This is the top or bottom side of a clock's frame, 440 mm between two plastic corners, and it should look black and slim: 10 mm of border from the front. The same profile should also serve the 147 mm sides.

Depths are from the clock's front, heights from the rail's outer face. Two 2 mm acrylic sheets stand in the rail with their fronts at depths of 1.3 and 31.5 mm and their edges at height 2 in the lower rail. In the upper rail they end at height 3, which leaves them room to grow, and a 1.5 mm foam strip on each edge presses them down. A 2 mm back cover ends flush at depth 50, held by M2.5 screws at mid length and 185 mm either side, at height 6.8. Each corner pushes in two tabs, 9.8 mm wide and 21.5 mm long, centred at depths 10 and 40 and reaching height 8.6. Countersunk 3 mm screws with 5.5 mm heads enter them 15 mm from the rail's ends. The lower rail carries about 10 N. Yearly need: 4,000.

Every feature except the holes runs the full length, so an extrusion in 6063 makes them all at once. The bar is sawn, drilled, tapped and anodised black. Cut shorter, it becomes the side rail, so one die serves the frame.

The outer wall is 1.6 mm thick. A 5.5 mm screw head sunk 0.1 mm needs a 1.25 mm deep countersink, which leaves 0.35 mm of straight hole. Both grooves are 2.4 mm wide for 2 mm sheets, and a low bead on each floor reaches height 2. In the lower rail it carries the sheet's edge; in the upper one it squeezes the foam to 1 mm. The tab channels are 10.2 mm wide, 0.2 mm clear on each side.

The front lip is 1 mm thick and 9.7 mm high. The rear ledge is as high but 2.9 mm thick, because the M2.5 threads are cut in it: at 0.45 mm pitch that gives six turns. The other ribs are 1 to 1.2 mm thick and lower, which saves metal.

The part in FreeCAD (millimetres):

```python
"""Long rail."""

import math

import FreeCAD as App
import Part
from FreeCAD import Vector

LENGTH = 500
DEPTH = 50
CORNER_R = 30
BORDER = 10
LONG_RAIL = LENGTH - 2 * CORNER_R
PROUD = 0.3  # the corners stand out from the rails, at the sides and in front
WALL, LIP = 1.6, 1
RAIL_R = 0.4
RIB, RIB_INSET, GUIDE_INSET = 1, 6, 3  # ribs beside the grooves, and the low one that guides a corner's tab
GROOVE_PLAY = 0.4
FRAME_SCREW_END, FRAME_SCREW_Y = 15, (10, 40)  # from the seam; from the front
FRAME_SCREW_HEAD = 5.5
FRAME_SCREW_HOLE = 3.2
HEAD_SINK = 0.1  # countersunk heads lie so far under the face
TAB_W = 9.8
TAB_PLAY = 0.2
SHEET = 2
PANE_Y = PROUD + LIP
CARRIER_Y = 31.5
CARRIER_BACK = CARRIER_Y + SHEET
COVER_Y = DEPTH - SHEET
LEDGE = COVER_Y - FRAME_SCREW_Y[1] - TAB_W / 2 - TAB_PLAY  # carries the back cover and its threads
COVER_SCREW_INSET, COVER_SCREW_PITCH, COVER_SCREW_COUNT = 6.8, 185, 3
COVER_SCREW_D = 2.5


def cover_screw_xs():
    return [(k - (COVER_SCREW_COUNT - 1) / 2) * COVER_SCREW_PITCH for k in range(COVER_SCREW_COUNT)]


def rounded_corner(before, corner, after):
    """Start, middle and end of the arc that rounds a square corner."""
    u = (before - corner).normalize()
    v = (after - corner).normalize()
    middle = corner + (u + v) * (RAIL_R * (1 - math.sqrt(0.5)))
    return corner + u * RAIL_R, middle, corner + v * RAIL_R


def rail_section():
    """The extruded section: y rearward, z inward."""
    front_tab = FRAME_SCREW_Y[0] - TAB_W / 2 - TAB_PLAY, FRAME_SCREW_Y[0] + TAB_W / 2 + TAB_PLAY
    legs = [
        (PROUD, PANE_Y, BORDER - PROUD),  # front lip
        (PANE_Y + SHEET + GROOVE_PLAY, front_tab[0], RIB_INSET),  # behind the pane
        (front_tab[1], front_tab[1] + RIB, GUIDE_INSET),  # behind a corner's tab
        (CARRIER_Y - RIB, CARRIER_Y, RIB_INSET),  # before the carrier
        (CARRIER_BACK + GROOVE_PLAY, CARRIER_BACK + GROOVE_PLAY + RIB, RIB_INSET),  # behind the carrier
        (COVER_Y - LEDGE, COVER_Y, BORDER - PROUD),  # under the back cover
    ]
    points = [Vector(0, PROUD, 0)]
    for start, end, inset in legs:
        if start > PROUD:  # the front lip is flush with the wall's edge
            points.append(Vector(0, start, WALL))
        points += [Vector(0, start, inset), Vector(0, end, inset), Vector(0, end, WALL)]
    points += [Vector(0, DEPTH, WALL), Vector(0, DEPTH, 0)]

    arcs = []
    for i, point in enumerate(points):
        arcs.append(rounded_corner(points[i - 1], point, points[(i + 1) % len(points)]))
        if point.z == WALL and point.y in (PANE_Y, CARRIER_Y):  # beads
            y = point.y + (SHEET + GROOVE_PLAY) / 2
            arcs.append((Vector(0, y - RAIL_R, WALL), Vector(0, y, WALL + RAIL_R), Vector(0, y + RAIL_R, WALL)))

    edges = []
    for i, (start, middle, end) in enumerate(arcs):
        edges.append(Part.LineSegment(arcs[i - 1][2], start).toShape())
        edges.append(Part.Arc(start, middle, end).toShape())
    return Part.Face(Part.Wire(edges))


def rail_screw_spots(length):
    return [(way * (length / 2 - FRAME_SCREW_END), y) for way in (-1, 1) for y in FRAME_SCREW_Y]


length = LONG_RAIL
cover_screws = cover_screw_xs()

section = rail_section().translated(Vector(-length / 2, 0, 0))
bar = section.extrude(Vector(length, 0, 0))

hole_r = FRAME_SCREW_HOLE / 2
sink_r = FRAME_SCREW_HEAD / 2 + HEAD_SINK
for x, y in rail_screw_spots(length):
    bar = bar.cut(Part.makeCylinder(hole_r, WALL + 1, Vector(x, y, 0)))
    bar = bar.cut(Part.makeCone(sink_r, hole_r, sink_r - hole_r, Vector(x, y, 0)))  # 90 degrees

for x in cover_screws:
    start = Vector(x, COVER_Y - 1.5 * LEDGE, COVER_SCREW_INSET)
    bar = bar.cut(Part.makeCylinder(COVER_SCREW_D / 2, 2 * LEDGE, start, Vector(0, 1, 0)))

result = bar
Part.show(result)
```
